In a focus drive the ball screw lies on one side of a fixed plate and the slide on the other. This part joins the nut to the slide through the plate. Datum: screw axis, in the plane where the nut's flange seats; y along the nut's body, z up; millimetres.

- Nut: body 14 × 12 long, flange 27; four M3 at x ±5.25, z ±9.1. It must find its own line before it is tightened.
- Slide: top at z −31.5, with a pocket 23 wide and 8 deep from y 0 to 22.5. M4 screws from below at x ±4.5, y 4.5 and 17.5 reach 7 above its floor.
- Plate slot 18 wide, y −12 to 24 at mid-travel; an 18 mm fork rises above it to z −13. Travel ±8.5.
- A sensor flag on each side, at x ±11, with two M2 screws at y 6, z ±5.5.
- Jam thrust 1 kN along the axis.

Yearly need: 600.

Thrust at the axis becomes a moment at the slide: 1 kN × 39.5 mm = 40 N m. The foot is therefore 22 mm long and 16 mm wide. Four M4 screws at 3 kN keep it closed up to 12 kN × 22 / 6 = 44 N m, a thin margin that sets the tightening.

One flat front face seats the nut and also bears on the pocket's flank, so one surface squares both. The foot reaches back from it.

The neck is 16 × 12 mm and clears slot and fork by 1 mm a side. Where it leaves the foot, 31.5 N m and the two tapped holes give about 90 MPa, which stainless 303 carries. The head is a 27 mm disc trimmed to 22 mm, with flat sides for the flags. The 14.5 mm bore leaves 0.25 mm round the nut's body, so the nut can find its line. Milling cuts seat, bore and sole in one set-up.

The model, in build123d:

```python
"""Nut block. Origin: on the screw's axis, in the middle of its thickness. One flat front face seats the nut and bears on the slide; the foot reaches back from it."""

import math
from build123d import *

AXIS_Z = 58
MID_Y = 25  # middle of the nut block at mid-travel, from the plate's front edge
PITCH = {2: 0.4, 3: 0.5, 4: 0.7}
DRILL_POINT = 118
LEAD_IN = 0.3
SLIDE_H = 26.5
BLOCK_SCREW_X = 4.5
BLOCK_SCREW_PITCH = 13
BLOCK_THREAD = 9
FLANGE_D = 27
NUT_PCD, NUT_ANGLES = 21, (60, 120, 240, 300)
BLOCK_W, BLOCK_T, NECK_W, NECK_R = 22, 12, 16, 5
NUT_BORE = 14.5  # the nut finds the screw's line before its flange is tightened
BLOCK_FOOT_L, BLOCK_FOOT_H = 22, 8
BLOCK_DROP = AXIS_Z - SLIDE_H + BLOCK_FOOT_H
NUT_Y = MID_Y - BLOCK_T / 2
FLAG_SCREW_Z, FLAG_THREAD, NUT_THREAD = 5.5, 3.2, 7
SIDES = (-1, 1)
DOWN = (0, 0, -1)
FORE = (0, -1, 0)
NUT_HOLES = [(NUT_PCD / 2 * math.cos(math.radians(a)), NUT_PCD / 2 * math.sin(math.radians(a))) for a in NUT_ANGLES]
BLOCK_SCREWS = [(i * BLOCK_SCREW_X, NUT_Y + (BLOCK_FOOT_L + k * BLOCK_SCREW_PITCH) / 2) for k in SIDES for i in SIDES]


def across(y):
    """The plane square to the screw at y. Its x and y are the piece's x and z, and it faces the front."""
    return Plane.XZ.offset(-y)


def mouth(at, out):
    """The place of a hole or screw whose mouth or head faces the way out."""
    return Plane(origin=at, z_dir=out).location


def point_of(d):
    """Length of a drill's point."""
    return d / 2 / math.tan(math.radians(DRILL_POINT / 2))


def core_depth(d, depth):
    """How deep the tap drill goes under a blind thread."""
    return depth + 1.6 * PITCH[d]


def tapped(d, depth):
    """The room of a blind thread below z = 0, with the tap drill's end."""
    core, end = d - PITCH[d], core_depth(d, depth)
    outline = [(0, 0, 0), (d / 2, 0, 0), (d / 2, 0, -depth), (core / 2, 0, -depth), (core / 2, 0, -end), (0, 0, -end - point_of(core))]
    return Solid.revolve(Face(Wire.make_polygon(outline)), 360, Axis.Z)


def circles(part, d):
    """A piece's round edges of one diameter."""
    return part.edges().filter_by(GeomType.CIRCLE).filter_by(lambda e: abs(2 * e.radius - d) < 1e-3)


with BuildPart() as block:
    with BuildSketch(across(0)) as outline:
        Circle(FLANGE_D / 2)
        Rectangle(BLOCK_W, 2 * FLANGE_D, mode=Mode.INTERSECT)
        Rectangle(NECK_W, BLOCK_DROP, align=(Align.CENTER, Align.MAX))
        fillet([v for v in outline.vertices() if abs(abs(v.X) - NECK_W / 2) < 1e-3 and -FLANGE_D / 2 < v.Y < 0], NECK_R)
        Circle(NUT_BORE / 2, mode=Mode.SUBTRACT)
    extrude(amount=BLOCK_T / 2, both=True)
    with Locations((0, -BLOCK_T / 2, -BLOCK_DROP)):
        Box(NECK_W, BLOCK_FOOT_L, BLOCK_FOOT_H, align=(Align.CENTER, Align.MIN, Align.MIN))
    chamfer(circles(block, NUT_BORE).sort_by(Axis.Y)[0], LEAD_IN)
    with Locations(*[mouth((x, -BLOCK_T / 2, z), FORE) for x, z in NUT_HOLES]):
        add(tapped(3, NUT_THREAD), mode=Mode.SUBTRACT)
    with Locations(*[mouth((x, y - MID_Y, -BLOCK_DROP), DOWN) for x, y in BLOCK_SCREWS]):
        add(tapped(4, BLOCK_THREAD), mode=Mode.SUBTRACT)
    with Locations(*[mouth((s * BLOCK_W / 2, 0, k * FLAG_SCREW_Z), (s, 0, 0)) for s in SIDES for k in SIDES]):
        add(tapped(2, FLAG_THREAD), mode=Mode.SUBTRACT)

result = block.part
```
